- A rear service flap, about 10 kg, hinges at its lower edge. This link stops it at 135° open and must let it shut freely.
- Datum: the hinge axis, with the flap shut; distances inward and upward.
- Pin on the flap: 25 mm in, 79 mm up.
- Pin on the frame: 35 mm in, 139 mm up.
- Both pins: 8 mm across, 5 mm free length under a 13 mm head, parallel to the hinge.
- The flap is opened by hand and may be dropped onto its stop.
- No lubrication; sliding contact would wear paint away.
- 60 a year, one for each machine.

When the flap opens, the distance between the pins grows from 60.8 to 207.8 mm. A flat bar with an eye at one end and a long slot does this without a joint in the middle. The slot's far end lies 207.6 mm from the eye, so with 0.3 mm of play in the hole the pin stops the flap at 135°. The near end is at 57.8 mm, about 2.7 mm short of the closest approach, so the link never holds the flap off the frame.

Open, the flap's weight acts about 98 mm out, and the link pulls with a lever of 43 mm: some 225 N. Beside the slot (20 − 8.3) × 3 = 35 mm² remain, so the stress is 6 MPa with the flap at rest.

A dropped flap is the harder case. Its middle falls 0.22 m, which brings 22 J, and the bar takes under 1 J before it yields, at 35 mm² × 210 MPa, or about 7 kN. The flap's own flexing takes part of the rest. If the bar had to take it all, it would stretch by 22 J / 7 kN = 3 mm, 2% of the slot's length: it would not break, but the flap would then open some 4° further. The pins and their lugs are not proved for 7 kN: drop the flap on the first machine, and look at them and at the slot before more are made.

Stainless sheet, 3 mm, needs no paint where the pin rubs. It is laser cut and tumbled.

The part in build123d (millimetres):

```python
"""Flap stay. Its eye is on the flap's pin; the slot, along x, ends on the post's pin when the flap is open.

The origin is not the hinge axis: it lies on the axis of the flap's pin, at the pin's foot, and z runs toward the pin's head.
"""

import math
from functools import cache
from typing import NamedTuple
from build123d import *

LEFT = (-1, 0, 0)
RIGHT = (1, 0, 0)
REAR = (0, 1, 0)
UP = (0, 0, 1)
BOTH = (-1, 1)
CUT = Mode.SUBTRACT
Y1 = 980
SHEET = 2  # guards and cabinet; the inside bend radius is one thickness


def at(point, way=UP, x=None):
    """A place whose z runs along way."""
    return Plane(point, x or (REAR if way[0] in BOTH else RIGHT), way).location


def span(half, middle=0):
    return middle - half, middle + half


def mid(pair):
    return (pair[0] + pair[1]) / 2


def turned(profile, place=Location(), mode=Mode.ADD):
    """An outline of (radius, z), revolved about the z of place."""
    with BuildSketch(Plane(place * Plane.XZ.location), mode=Mode.PRIVATE) as half:
        Polygon(*profile, align=None)
    revolve(half.sketch, Axis(place), mode=mode)


PITCH = {4: 0.7, 5: 0.8, 6: 1, 8: 1.25, 10: 1.5, 12: 1.75, 16: 2}
CAP_HEAD = {4: (7, 3), 5: (8.5, 4), 6: (10, 5), 8: (13, 6), 10: (16, 8), 12: (18, 10), 16: (24, 14)}  # ISO 4762: diameter, key
BUTTON_HEAD = {4: (7.6, 2.5), 5: (9.5, 3), 6: (10.5, 4), 8: (14, 5)}  # ISO 7380


@cache
def make_screw(d, length, button):
    head, key = (BUTTON_HEAD if button else CAP_HEAD)[d]
    high = 0.55 * d if button else d
    crown = [(head / 2, 0.08 * d), (0.43 * head, 0.3 * d), (0.22 * head, high)] if button else [(head / 2, 0.9 * d), (head / 2 - 0.1 * d, d)]
    with BuildPart() as screw:
        turned([(0, -length), (0.4 * d, -length), (d / 2, 0.1 * d - length), (d / 2, 0), (head / 2, 0), *crown, (0, high)])
        with BuildSketch(Plane.XY.offset(high)):
            RegularPolygon(key / 2, 6, major_radius=False)
        extrude(amount=-0.55 * high, mode=CUT)
    return screw.part


class Screws(NamedTuple):
    d: int
    length: float
    grip: float  # from under the head to the tapped piece
    seats: list  # under the heads, z pointing out
    sink: float = 0  # depth of the counterbore
    button: bool = False
    frame: Location = Location()

    def name(self):
        return f"{'ISO7380' if self.button else 'ISO4762'} M{self.d}x{self.length}"

    def piece(self):
        return f"{'Button' if self.button else 'Cap'} screw M{self.d}x{self.length}"

    def tapped(self):
        """The depth of its holes in the tapped piece."""
        return self.length - self.grip + 3 * PITCH[self.d]

    def placed(self, place):
        return self._replace(seats=[place * seat for seat in self.seats])

    def copies(self):
        return [self.frame * seat * make_screw(self.d, self.length, self.button) for seat in self.seats]


def sheet_screws(places, grip=SHEET, d=5):
    """Button heads into tapped tube or sheet."""
    return Screws(d, next(n for n in (10, 16, 20, 30) if n >= grip + 1.2 * d), grip, places, button=True)


class Fitting(NamedTuple):
    places: list
    holes: list  # (x, y) of its screws
    grip: float = 3

    def screws(self):
        return sheet_screws([p * Pos(x, y, self.grip) for p in self.places for x, y in self.holes], self.grip)

    def own(self):
        return self._replace(places=[Location()]).screws()

    def copies(self, piece):
        return [p * piece for p in self.places]


def corners(wide, high):
    return [(x, y) for x in span(wide / 2) for y in span(high / 2)]


KNUCKLE, LEAF = 5, 3


def hinges(points, out, toward_door, wide, high):
    return Fitting([at(p, out, toward_door) for p in points], corners(0.62 * wide, 0.6 * high), LEAF)


BAY_POSTS = ((-885, -785), (75, 175))
REAR_WALL_LOW = 767
FLAP_HINGE = (56, 66)
FLAP_Z = (502, REAR_WALL_LOW - 2)
FLAP_HINGES = hinges([(x, Y1, FLAP_Z[0] - 1) for x in (-1210, 325)], REAR, UP, *FLAP_HINGE)
FLAP_SWING = 135
STAY_LUG = (24, 5)
STAY_BAR = (20, 3)
STAY_PIN = (8, 5)
FLAP_AXIS = Axis((FLAP_HINGES.places[0] * Pos(0, 0, KNUCKLE)).position, LEFT)
STAY_PINS = [Vector(BAY_POSTS[0][1] + STAY_LUG[1] + x, y, z) for x, y, z in ((0.5, Y1 - 20, 580), (0, Y1 - 30, 640))]  # on the flap and on the post
STAY_WAY = Vector(0, *tuple(STAY_PINS[1] - STAY_PINS[0])[1:])

(wide, thick), hole = STAY_BAR, STAY_PIN[0] + 0.3
opened = STAY_PINS[1] - Vector(Vertex(*STAY_PINS[0]).rotate(FLAP_AXIS, FLAP_SWING))
slot = (STAY_WAY.length - 3, math.hypot(opened.Y, opened.Z) - 0.15)
with BuildPart() as stay:
    with BuildSketch(Plane.XY.offset(0.5)):
        SlotCenterPoint((slot[1] / 2, 0), (slot[1], 0), wide)
        SlotCenterPoint((mid(slot), 0), (slot[1], 0), hole, mode=CUT)
        Circle(hole / 2, mode=CUT)
    extrude(amount=thick)

result = stay.part
```
